Inside a servo motor's encoder, a lamp shines through a spinning glass disc onto a detector on the circuit board. One part must place lamp and board true to the shaft. Heights are from the bracket's pad, angles from the x axis.

- Pad: 55 mm across, with a 22 mm pilot 1 mm high; a 2 mm hole, 1.7 mm deep, at (0, 19.5); M2.5 threads at (±21.8, 0)
- Disc: 36 mm across, at 6.8 mm
- Lamp: body 4.8 × 5.8 × 1.6 mm, 4.2 mm lens ending 5.4 mm above the body's underside, beam at (0, −14.5), two legs 2.54 mm apart rising to the board at y −21.5
- Board: 54 mm across, underside at 9.8 mm; screw holes on a 23.3 mm radius at 50°, 150° and 300°; 2 mm locating holes at 25° and 205°
- About 95 °C in use
- 100,000 a year

Position at 95 °C decides the material: PPS with 40 per cent glass creeps little and moulds to close sizes. One moulding holds every locating feature, so lamp and board share one datum.

It is a shallow cup, 54 mm across and 9.8 mm high, with a 1.5 mm floor and drafted walls of 1.3 to 1.6 mm. A 22.03 mm hole fits the pilot, and a 1.97 mm peg underneath sets the angle. Two more such pegs place the board, so its screws only clamp.

The lamp lies in a pocket 0.05 mm larger than its body, with 0.8 mm of floor beneath. Its lens then ends at 6.2 mm, 0.6 mm short of the disc; on the full floor it would strike the glass. The pocket runs on outward for the legs.

Three posts take 2.2 mm tapping screws in 1.8 mm holes, 7 mm deep. Posts merge with the wall and start 20.7 mm from the axis, 2.7 mm clear of the disc. All faces draw along the axis, so the mould needs no slides.

The model, in CadQuery:

```python
"""Optics holder."""

from math import cos, radians, sin, tan
import cadquery as cq

MOULD_R = 0.6
FLOOR = 76.7
HOLDER_PILOT_D = 22
HOLDER_SCREW_R = 21.8
PILOT_HOLE, PILOT_DEPTH = 1.8, 7  # for tapping screws 2.2
TRACK_R = 14.5
HOLDER_D = 54
HOLDER_T = 1.5
BOARD_AT = 86.5
POST_R = 23.3
POST_D = 4.8
POST_ANGLES = (50, 150, 300)
PEG_HOLE = 2
PEG_PLAY = 0.03
PEG_H = 1.5
PEG_POST_D = 3
PEG_ANGLES, HOLDER_PEG = (25, 205), (0, 19.5)  # two pegs place the board, one clocks the holder
LAMP_W = 4.8
LAMP_L = 5.8
LAMP_FLOOR = 0.8
LAMP_LEG_R = 21.5
LAMP_PITCH = 2.54
LAMP_Y = -TRACK_R - (LAMP_L - LAMP_W) / 2


def level(z):
    return cq.Workplane("XY", origin=(0, 0, z))


def polar(r, angle):
    return r * cos(radians(angle)), r * sin(radians(angle))


def lamp_outline(grow):
    """Corners of the lamp and its legs, with every side moved out by grow."""
    lamp_x = (LAMP_W + 0.05) / 2 + grow
    leg_x = (LAMP_PITCH + 1) / 2 + grow
    top = LAMP_Y + (LAMP_L + 0.05) / 2 + grow
    step = LAMP_Y - (LAMP_L + 0.05) / 2 - grow
    bottom = -LAMP_LEG_R - 1 - grow
    return [
        (-leg_x, bottom),
        (leg_x, bottom),
        (leg_x, step),
        (lamp_x, step),
        (lamp_x, top),
        (-lamp_x, top),
        (-lamp_x, step),
        (-leg_x, step),
    ]


POSTS, BOARD_PEGS = ([polar(POST_R, angle) for angle in angles] for angles in (POST_ANGLES, PEG_ANGLES))

height = BOARD_AT - FLOOR
peg = level(0).circle((PEG_HOLE - PEG_PLAY) / 2).extrude(PEG_H).faces(">Z").edges().chamfer(0.3)

holder = (
    level(0)
    .circle(HOLDER_D / 2)
    .extrude(height, taper=1)
    .copyWorkplane(level(height))
    .circle(HOLDER_D / 2 - HOLDER_T)
    .cutBlind(HOLDER_T - height, taper=1)
    .faces("|Z")
    .faces("<Z[1]")
    .edges()
    .fillet(MOULD_R)
)

# posts for the board
for d, angles in ((POST_D, POST_ANGLES), (PEG_POST_D, PEG_ANGLES)):
    for angle in angles:
        holder = holder.union(
            level(HOLDER_T)
            .pushPoints([polar(POST_R + 0.4, angle)])
            .slot2D(POST_D + 1.2, d + 0.2, angle)
            .extrude(height - HOLDER_T, taper=1)
        )

for x, y in BOARD_PEGS:
    holder = holder.union(peg.translate((x, y, height)))
holder = holder.union(peg.rotate((0, 0, 0), (0, 1, 0), 180).translate((*HOLDER_PEG, 0)))

# pocket that locates the lamp
lamp_depth = HOLDER_T - LAMP_FLOOR
holder = holder.cut(
    level(LAMP_FLOOR)
    .polyline(lamp_outline(0))
    .close()
    .workplane(offset=lamp_depth)
    .polyline(lamp_outline(lamp_depth * tan(radians(5))))
    .close()
    .loft(ruled=True)
)

holder = (
    holder.copyWorkplane(level(0))
    .circle((HOLDER_PILOT_D + PEG_PLAY) / 2)
    .cutBlind(HOLDER_T)
    .copyWorkplane(level(0))
    .polarArray(HOLDER_SCREW_R, 0, 360, 2)
    .circle(2.8 / 2)
    .cutBlind(HOLDER_T)
    .copyWorkplane(level(height))
    .pushPoints(POSTS)
    .circle(PILOT_HOLE / 2)
    .cutBlind(-PILOT_DEPTH, taper=0.5)
)

result = holder
```
